This is the rear cover of a toy gearmotor. It closes a housing that holds the gears and a can motor. Datum: the front face on the motor's axis, x backward, z up.

- It continues the housing's skin to x = 47.8. At its widest, at x = 8, the skin lies 11.9 mm from the axis at the sides and on top, and its upper shoulders swell to 12.9 mm.
- Its edge follows the housing's with 0.1 mm of gap: three tongues, from x = 10.5 at the sides and 11.5 on top, widening over 9 mm; lower edge at z = −5.5, dropping to −9.3 behind x = 45.5.
- Two housing snap arms, 4 mm wide, lie 40° above level. Their barbs stand at x = 20.7 to 22.8, out to radius 11.95.
- The can motor, 20.1 mm across, ends at x = 42.5, and its 6.15 mm rear boss at x = 44.2. Round the boss, at x = 43.5 to 44.3, lies a board 19.2 mm across, cut off below z = −3.5.
- A flat lead, 5.8 × 1.3 mm, leaves at z = 8. Its stop inside is 7.4 × 3.25 × 1.4 mm.
- A 1.6 × 6 screw rises from z = −10.5 at x = 45.2, through the housing's floor, whose top is at z = −9.3.
- A tug on the lead, or an axle pushed in, brings 25 N along x.
- 50,000 a year.

The cover must slide on from behind and then stay, so I draw it as a cup in ABS, moulded along the motor's axis. Skin and bore both taper by 0.6°, which keeps the wall near 1.4 mm from front to tail at the sides and on top. Behind the snap arms the shoulders are 2.4 mm thick, so they cool last and may sink a little.

Two windows, 2.8 mm long, take the barbs of the snap arms. They are cut as upright shafts, so one side core can form the pair. The snaps locate the cover, and the screw takes the 25 N. A block inside the tail gives the screw about 4.8 mm of plastic. The last 1.3 mm holds only the screw's point, so I count 3.5 mm, and the mean pressure is 25 / (1.6 × 3.5) = 4.5 MPa. The housing's floor pushes the screw some 0.6 mm below the block, though, so the pressure peaks at the block's foot: 25 × (4 × 3.5 + 6 × 0.6) / (1.6 × 3.5²) = 22 MPa. ABS yields at about 40 MPa, so the block holds.

A ring on the end wall reaches to x = 44.4. That leaves the can motor 0.2 mm of play and stops it moving back.

The lead passes through a 6 × 1.5 mm slot, too small for its stop, which therefore bears on the 1.4 mm end wall. A small ledge under the stop keeps it level.

The model, in FreeCAD:

```python
"""Motor shell."""

import math
import FreeCAD as App
import Part
from FreeCAD import Vector

PITCH = 8
DRAFT, LONG_DRAFT = 1, 0.6
SEAM, SEAT = 0.1, 0.05  # play a side between mouldings, and in a seat that centres
MOTOR_L, MOTOR_R, MOTOR_FLAT, FOOT_W = 47.8, 11.9, 2.5, 15.8
NOSE_IN, NOSE_ROUND, NOSE_L, TAIL_FROM, TAIL_IN, END_WALL = 1.1, 5, 8, 44.5, 2, 1.4
TONGUE_TIP, TONGUE_ROOT, SKIRT_Z, HEEL_Z = 10.5, 19.5, -5.5, -9.3
WINDOW_FROM, WINDOW_TO, WINDOW_IN, WINDOW_OUT = 20.6, 23.4, 8, 10
HOOK_ANGLE = 40
HOOK_W = 4
HOOK_OUT = 11.55
TAIL_SCREW_X = 45.2
TAIL_SEAT = -10.5
TAIL_PILOT = 1.3
TAIL_BOSS = 3.8
TAIL_BOSS_TOP = -4.4
ROOM_R = 10.1
ROOM_FLOOR = -8.95
PLANET_W = 2.4
DISC_T = 1
PLAY = 0.2
STAGE_GAP = PLANET_W + 2 * PLAY
STAGE_2 = NOSE_L + PLAY + DISC_T
STAGE_1 = STAGE_2 + STAGE_GAP + DISC_T
BULKHEAD = STAGE_1 + STAGE_GAP
CAN_L = 25
BOSS_D = 6.15
BOSS_L = 1.7
SHAFT_D = 2
CAN_X = BULKHEAD + BOSS_L
CORE_WIRE = 1.3
RIBBON_PITCH = 1.5
RIBBON_Z = 8
STOP_W = 7.4
STOP_T = 1.4
STOP_OVER = 1.35
STOP_UNDER = 1.9
ORIGIN, X_DIR, Y_DIR = Vector(0, 0, 0), Vector(1, 0, 0), Vector(0, 1, 0)


def tan(degrees):
    return math.tan(math.radians(degrees))


def polar(radius, degrees):
    return radius * math.cos(math.radians(degrees)), radius * math.sin(math.radians(degrees))


def outline(points):
    """A face through corner points."""
    return Part.Face(Part.makePolygon(points + points[:1]))


def tapered_block(x, length, width, bottom, top, taper):
    """A block along the motor's axis, centred on y, whose four sides draw in from x on."""
    wires = []
    for at, inset in ((x, 0), (x + length, abs(length) * tan(taper))):
        half, low, high = width / 2 - inset, bottom + inset, top - inset
        corners = [Vector(at, -half, low), Vector(at, half, low), Vector(at, half, high), Vector(at, -half, high)]
        wires.append(Part.makePolygon(corners + corners[:1]))
    return Part.makeLoft(wires, True, True)


def motor_section(x, inset, flat=MOTOR_FLAT, foot=None):
    """The motor across its axis: a foot up to 15.8 wide, a round belly and full shoulders."""
    r, half = MOTOR_R - inset, FOOT_W / 2 - (inset if foot is None else foot)
    knee = -math.sqrt(r * r - half * half)
    belly_y, belly_z = polar(r, math.degrees(math.atan2(knee, half)) / 2)
    shoulder = flat + (r - flat) * math.sqrt(0.5)

    def line(a, b):
        return Part.LineSegment(Vector(x, *a), Vector(x, *b)).toShape()

    def arc(a, b, c):
        return Part.Arc(Vector(x, *a), Vector(x, *b), Vector(x, *c)).toShape()

    return Part.Wire([
        line((-half, knee), (-half, -MOTOR_R)),
        line((-half, -MOTOR_R), (half, -MOTOR_R)),
        line((half, -MOTOR_R), (half, knee)),
        arc((half, knee), (belly_y, belly_z), (r, 0)),
        line((r, 0), (r, flat)),
        arc((r, flat), (shoulder, shoulder), (flat, r)),
        line((flat, r), (-flat, r)),
        arc((-flat, r), (-shoulder, shoulder), (-r, flat)),
        line((-r, flat), (-r, 0)),
        arc((-r, 0), (-belly_y, belly_z), (-half, knee)),
    ])


def motor_skin():
    lean, round_flat = tan(LONG_DRAFT), 0.3
    sections = [
        motor_section(0, NOSE_IN, round_flat, NOSE_L * tan(DRAFT)),
        motor_section(NOSE_ROUND, NOSE_IN - 0.3, round_flat, (NOSE_L - NOSE_ROUND) * tan(DRAFT)),
        motor_section(NOSE_L, 0),
        motor_section(TAIL_FROM, (TAIL_FROM - NOSE_L) * lean),
        motor_section(MOTOR_L, TAIL_IN, foot=(MOTOR_L - NOSE_L) * lean + 0.1),
    ]
    return Part.makeLoft(sections, True, True)


def shell_reach(gap=0):
    """Where the motor's skin is white shell: three tongues in front, a skirt along each side, and the tail."""
    tip, root, out, end = TONGUE_TIP - gap, TONGUE_ROOT - gap, 2 * MOTOR_R, MOTOR_L + 2 * PITCH
    side = [(tip, 2 + gap), (root, 4.8 + gap), (root, out), (end, out), (end, HEEL_Z - 0.4 - gap), (TAIL_FROM + 1 - gap, HEEL_Z - gap), (TAIL_FROM - 0.2 - gap, SKIRT_Z - 0.4 - gap), (root + 2.5, SKIRT_Z - gap), (tip, -2 - gap)]
    crown = [(tip + 1, 2.3 + gap), (root + 1, 5.7 + gap), (root + 1, -5.7 - gap), (tip + 1, -2.3 - gap)]
    sides = outline([Vector(x, -out, z) for x, z in side]).extrude(Vector(0, 2 * out, 0))
    top = outline([Vector(x, y, 0) for x, y in crown]).extrude(Vector(0, 0, out))
    return sides.fuse(top).removeSplitter()


def shell_room():
    rear, inner = ROOM_R + SEAT, MOTOR_L - END_WALL
    front = rear + (TAIL_FROM - NOSE_L) * tan(LONG_DRAFT)
    profile = [(NOSE_L, 0), (NOSE_L, front), (TAIL_FROM + 0.2, rear), (inner, rear - 1.1), (inner, 0)]
    room = outline([Vector(x, 0, -r) for x, r in profile]).revolve(ORIGIN, X_DIR, 360)
    # pocket for the lead's stop
    pocket = tapered_block(TAIL_FROM, inner - TAIL_FROM, STOP_W + 3 * SEAM, 0, RIBBON_Z + STOP_OVER + SEAM, DRAFT)
    # the two snap hooks lie in planes through the motor's axis
    half = HOOK_W / 2 + 0.1
    corners = [(NOSE_L, 0), (WINDOW_TO + 0.3, 0), (WINDOW_TO + 0.3, HOOK_OUT + SEAM), (NOSE_L, HOOK_OUT + SEAM + 0.2)]
    hook = outline([Vector(x, y, -half) for x, y in corners]).extrude(Vector(0, 0, 2 * half))
    hooks = [hook.rotated(ORIGIN, X_DIR, angle) for angle in (HOOK_ANGLE, 180 - HOOK_ANGLE)]
    return room.multiFuse([pocket] + hooks).removeSplitter()


def shell_windows(gap=0, floor=HOOK_OUT, x=(WINDOW_FROM, WINDOW_TO)):
    """Two upright shafts, down to the slanted faces of the hooks."""
    out, up = polar(1, HOOK_ANGLE)
    near, far = WINDOW_IN + gap, WINDOW_OUT - gap
    corners = [(near, (floor - near * out) / up), (far, (floor - far * out) / up), (far, 3 * MOTOR_R), (near, 3 * MOTOR_R)]
    shaft = outline([Vector(x[0], y, z) for y, z in corners]).extrude(Vector(x[1] - x[0], 0, 0))
    return shaft.fuse(shaft.mirror(ORIGIN, Y_DIR))


def tail_pilot():
    """The hole in which the motor's screw cuts its thread."""
    return Part.makeCone(TAIL_PILOT / 2 + 0.04, TAIL_PILOT / 2 - 0.03, TAIL_BOSS_TOP - TAIL_SEAT + SEAM, Vector(TAIL_SCREW_X, 0, TAIL_SEAT))


def ribbon_slot():
    half, r = 3 * RIBBON_PITCH / 2, (CORE_WIRE + 0.2) / 2
    low, high = RIBBON_Z - r, RIBBON_Z + r
    slot = Part.Wire([
        Part.LineSegment(Vector(MOTOR_L, -half, low), Vector(MOTOR_L, half, low)).toShape(),
        Part.Arc(Vector(MOTOR_L, half, low), Vector(MOTOR_L, half + r, RIBBON_Z), Vector(MOTOR_L, half, high)).toShape(),
        Part.LineSegment(Vector(MOTOR_L, half, high), Vector(MOTOR_L, -half, high)).toShape(),
        Part.Arc(Vector(MOTOR_L, -half, high), Vector(MOTOR_L, -half - r, RIBBON_Z), Vector(MOTOR_L, -half, low)).toShape(),
    ])
    return Part.Face(slot).extrude(Vector(-2 * END_WALL, 0, 0))


skin, white, room, windows, pilot = motor_skin(), shell_reach(), shell_room(), shell_windows(), tail_pilot()
part = skin.common(white).cut([room, windows])

# stop for the can motor
inner = MOTOR_L - END_WALL
stop_from = CAN_X + CAN_L + BOSS_L + PLAY
stop = Part.makeCylinder(BOSS_D / 2 - 0.3, inner - stop_from, Vector(stop_from, 0, 0), X_DIR)
stop = stop.cut(Part.makeCylinder(SHAFT_D / 2 + 0.7, inner - stop_from, Vector(stop_from, 0, 0), X_DIR))

# ledge under the lead's stop
ledge_top = RIBBON_Z - STOP_UNDER - SEAM
ledge = tapered_block(inner, -STOP_T, STOP_W / 2, ledge_top - 1.1, ledge_top, 2 * DRAFT)

# the screw's boss stands on the housing's floor
floor = ROOM_FLOOR - (MOTOR_L - END_WALL - NOSE_L) * tan(LONG_DRAFT)
boss = tapered_block(inner, TAIL_SCREW_X - TAIL_BOSS / 2 - inner, TAIL_BOSS, floor, TAIL_BOSS_TOP, LONG_DRAFT)

part = part.multiFuse([stop, ledge, boss]).removeSplitter()
part = part.cut([pilot, ribbon_slot()]).removeSplitter()

result = part
Part.show(result)
```
